- Carries up to 700 W from an inverter's sealed case into a duct of 40 °C outside air, at 30 K or less over that air.
- Datum: x from the middle, heights from the unit's foot, depths from the case's back (mm).
- It closes a window 336 x 248 at (0,364), to IP65.
- Duct room: x ±189.5 between the hood's flanges at the case's back, heights 193 to 510, depth 112. Behind the flanges the duct is open to x ±207. About 96 m³/h blows upward.
- Alumina plates, 2 thick, need locating: 168 x 36 at (-81,307), (-81,345), (-73,468); 138 x 36 at (93,290), (93,404), (93,456).
- M3 device screws through them: eight at pitch 20, heights 301, 351, 462; six at pitch 22, heights 284, 398, 462. Live parts: keep metal away from the plates' holes.
- M4 standoffs: (-163,247), (-81,247), (-3,266), (18,266), (163,266), (-163,369), (-81,369), (-6,369), (18,376), (163,376), (±163,481), (18,481). Transformer pillars: (-162,414), (-81,414), (0,414).
- M3 thermistors: (-81,403), (0,403).
- 60,000 yearly.

The fin area decides this part. I use 75 fins at pitch 5, 1 mm thick, 93 high and 288 long: 75 × 2 × 0.093 × 0.288 = 4.0 m². The air warms by about 23 K, so the base may stand 30 K over it at the inlet and 7 K at the outlet. That is 16 K on the log mean, and the fins need 700 / (4.0 × 16) = 11 W/m²K. At 1 m/s the air between them is laminar and gives about 26, but fins so thin and deep cool toward their tips and use only 60% of it, which leaves 16.

So the fins pass 4.0 × 16 = 64 W/K to air that takes up 30 W/K, and the base stands 23 / (1 - e^(-64/30)) = 26 K over the inlet air; to be tested. 53 fins at pitch 7.2 would save 1.6 kg, but reach about 33 K and miss the 30 K. The fins stand upright, along the air, with gaps of 4. These take about 4 Pa from the fans, 2.5 more than gaps of 6.2, so the test must include the air flow.

The 26 K needs all the air between the fins, but the duct leaves 21.5 open at each side of them and 5 behind. Left open, these gaps let roughly a third of the air past. The rest then takes up only 20 W/K and warms by 700 / 20 = 35 K, so the base misses the 30 K until they are closed. I ask the hood's designer for a baffle at each side, just under the fins at height 218, from the hood's wall at x ±207 in to ±186 and over the duct's whole depth. I ask the back panel's designer for a foam sheet on the panel behind the fins, 371 x 288 and 5 thick.

Fins so thin and deep are skived from a 6063 plate. They stay one piece with the base, so no joint hinders the heat. The face is then milled flat.

The base is 376 x 288 and 14 thick. The deepest drilling goes 11.8 into it, so every hole stays blind and the case stays tight. A groove 2.4 deep takes a 3 mm rubber ring, squeezed 20%. The 26 edge screws lie inside that ring, so their holes can't leak.

Six pockets, 1 mm deep, locate the alumina plates with 0.2 of play. Under each device screw a well, 10 across and 4 deep, keeps the metal away from the plate's hole.

CAD program (CadQuery, mm):

```python
"""Heat sink. The origin is the middle of the milled face, at (0, 364) on the case's back; y points up, and skived fins stand toward -z."""

import math
import cadquery as cq


class Zone:
    """A rectangle seen from the front: x from the middle, heights from the unit's foot."""

    def __init__(self, left, right, low, high):
        self.left, self.right, self.low, self.high = left, right, low, high

    @property
    def size(self):
        return self.right - self.left, self.high - self.low

    @property
    def middle(self):
        return (self.left + self.right) / 2, (self.low + self.high) / 2

    def grown(self, by):
        return Zone(self.left - by, self.right + by, self.low - by, self.high + by)

    def local(self, spots):
        """The spots as measured from this zone's middle."""
        return [(spot[0] - self.middle[0], spot[1] - self.middle[1]) for spot in spots]


def grid(xs, heights):
    return [(x, h) for h in heights for x in xs]


def row(middle, pitch, count):
    return [middle + pitch * (k - (count - 1) / 2) for k in range(count)]


def about(middle, spots):
    """The spots as they lie round a middle, whose third number turns them."""
    turn = math.radians(sum(middle[2:]))
    return [(middle[0] + dx * math.cos(turn) - dh * math.sin(turn), middle[1] + dx * math.sin(turn) + dh * math.cos(turn)) for dx, dh in spots]


def pair(half):
    return -half, half


PITCH = {3: 0.5, 4: 0.7, 5: 0.8, 6: 1, 8: 1.25, 10: 1.5}
SINK, SINK_BASE = Zone(-188, 188, 220, 508), 14
FIN_T, FIN_HIGH, FIN_PITCH, FIN_COUNT = 1, 93, 5, 75
SINK_SEAL = SINK.grown(-6)
SINK_SCREW_LINE = SINK.grown(-14)
SINK_SCREWS = (grid(row(0, SINK_SCREW_LINE.size[0] / 7, 8), (SINK_SCREW_LINE.low, SINK_SCREW_LINE.high))
               + grid((SINK_SCREW_LINE.left, SINK_SCREW_LINE.right), row(SINK.middle[1], SINK_SCREW_LINE.size[1] / 6, 5)))
SEAL_R = 8
GROOVE_W = 4.5
GROOVE_DEEP = 2.4
TAP_DEEP = 7.5
DCDC_SCREWS, DCDC_PILLARS = [(-163, 247), (-81, 247), (-3, 266), (-81, 369), (-6, 369)], [(-163, 369)]
MAIN_SINK_SCREWS, MAIN_SINK_PILLARS = grid(pair(163), [481]), grid((18, 163), (266, 376)) + [(18, 481)]
STAGES_X = 93
SINK_STANDOFFS = DCDC_SCREWS + DCDC_PILLARS + MAIN_SINK_SCREWS + MAIN_SINK_PILLARS
THERMISTORS = grid((-81, 0), [403])
MOSFETS = [(x, h, turn) for h, turn in ((301, 0), (351, 180)) for x in row(-81, 20, 8)]
LEG_COLUMNS = row(STAGES_X, 22, 6)
BOOST_H, LOW_ROW_H, TOP_ROW_H = 284, 398, 462
BRIDGE_IGBTS = [(x, TOP_ROW_H, 0) for x in row(-73, 20, 8)]
INVERTER_IGBTS = [(x, h, turn) for h, turn in ((LOW_ROW_H, 0), (TOP_ROW_H, 180)) for x in LEG_COLUMNS]
BOOST_IGBTS = [(x, BOOST_H, 0) for x in LEG_COLUMNS[0::2]]
BOOST_DIODES = [(x, BOOST_H, 0) for x in LEG_COLUMNS[1::2]]
IGBTS = INVERTER_IGBTS + BOOST_IGBTS
BUS_DEVICES = BRIDGE_IGBTS + IGBTS + BOOST_DIODES
DEVICES = MOSFETS + BUS_DEVICES
PAD_SUNK = 1
PAD_PLAY = 0.2
PAD_R = 6
PAD_END, PAD_TOP, PAD_W = 14, 12, 36  # from the last screw to the pad's end; from the screws to its edge away from the leads
PAD_ROWS = {"Ceramic pad": [MOSFETS[:8], MOSFETS[8:], BRIDGE_IGBTS],
            "Short ceramic pad": [INVERTER_IGBTS[:6], INVERTER_IGBTS[6:], sorted(BOOST_IGBTS + BOOST_DIODES)]}
PAD_SIZES = {name: (rows[0][-1][0] - rows[0][0][0] + 2 * PAD_END, PAD_W) for name, rows in PAD_ROWS.items()}
PADS = {name: [(*about(((first[0] + last[0]) / 2, *first[1:]), [(0, PAD_W / 2 - PAD_TOP)])[0], first[2]) for first, *_, last in rows]
        for name, rows in PAD_ROWS.items()}
WELL_D, WELL_DEEP, WELL_THREAD = 10, 4, 6  # the sink keeps away from each hole of a pad
TRANSFORMER_H, TRANSFORMER_X, TRANSFORMER_PITCH = 414, -81, 81
CLAMP_PILLARS = grid(row(TRANSFORMER_X, TRANSFORMER_PITCH, 3), [TRANSFORMER_H])


def rounded(size, r, deep):
    """A plate with round corners, below z = 0."""
    return cq.Workplane().rect(*size).extrude(-deep).edges("|Z").fillet(r)


def band(zone, r, wide, deep):
    """A closed strip along the zone's outline, about the zone's middle, below z = 0."""
    return rounded(zone.grown(wide / 2).size, r + wide / 2, deep).cut(rounded(zone.grown(-wide / 2).size, r - wide / 2, deep))


def tapped(d, deep=TAP_DEEP):
    """A blind tapped hole below z = 0, with the tap drill's run-out and point."""
    core, drilled = (d - PITCH[d]) / 2, deep + 2 * PITCH[d]
    points = [(0, 0), (d / 2, 0), (d / 2, -deep), (core, -deep), (core, -drilled), (0, -drilled - core * math.tan(math.radians(31)))]
    return cq.Workplane("XZ").polyline(points).close().revolve(360, (0, 0, 0), (0, 1, 0))


def placed(tool, spots, z=0):
    """A copy of the tool at each spot of the sink."""
    return (cq.Workplane(origin=(0, 0, z)).pushPoints(SINK.local(spots))
            .eachpoint(lambda loc: tool.val().moved(loc), True))


def plus(size, more):
    return tuple(side + more for side in size)


threads = [(tapped(4), SINK_SCREWS + SINK_STANDOFFS + CLAMP_PILLARS, 0), (tapped(3), THERMISTORS, 0), (tapped(3, WELL_THREAD), DEVICES, -WELL_DEEP)]

sink = (cq.Workplane().rect(*SINK.size).extrude(-SINK_BASE)
        .cut(band(SINK_SEAL, SEAL_R, GROOVE_W, GROOVE_DEEP)))
for name, spots in PADS.items():
    sink = sink.cut(placed(rounded(plus(PAD_SIZES[name], 2 * PAD_PLAY), PAD_R + PAD_PLAY, PAD_SUNK), spots))
sink = sink.cut(cq.Workplane().pushPoints(SINK.local(DEVICES)).circle(WELL_D / 2).extrude(-WELL_DEEP))
for hole, spots, z in threads:
    sink = sink.cut(placed(hole, spots, z))

fins = (cq.Workplane(origin=(0, 0, -SINK_BASE))
        .rarray(FIN_PITCH, 1, FIN_COUNT, 1)
        .rect(FIN_T, SINK.size[1])
        .extrude(-FIN_HIGH))

result = sink.union(fins)
```
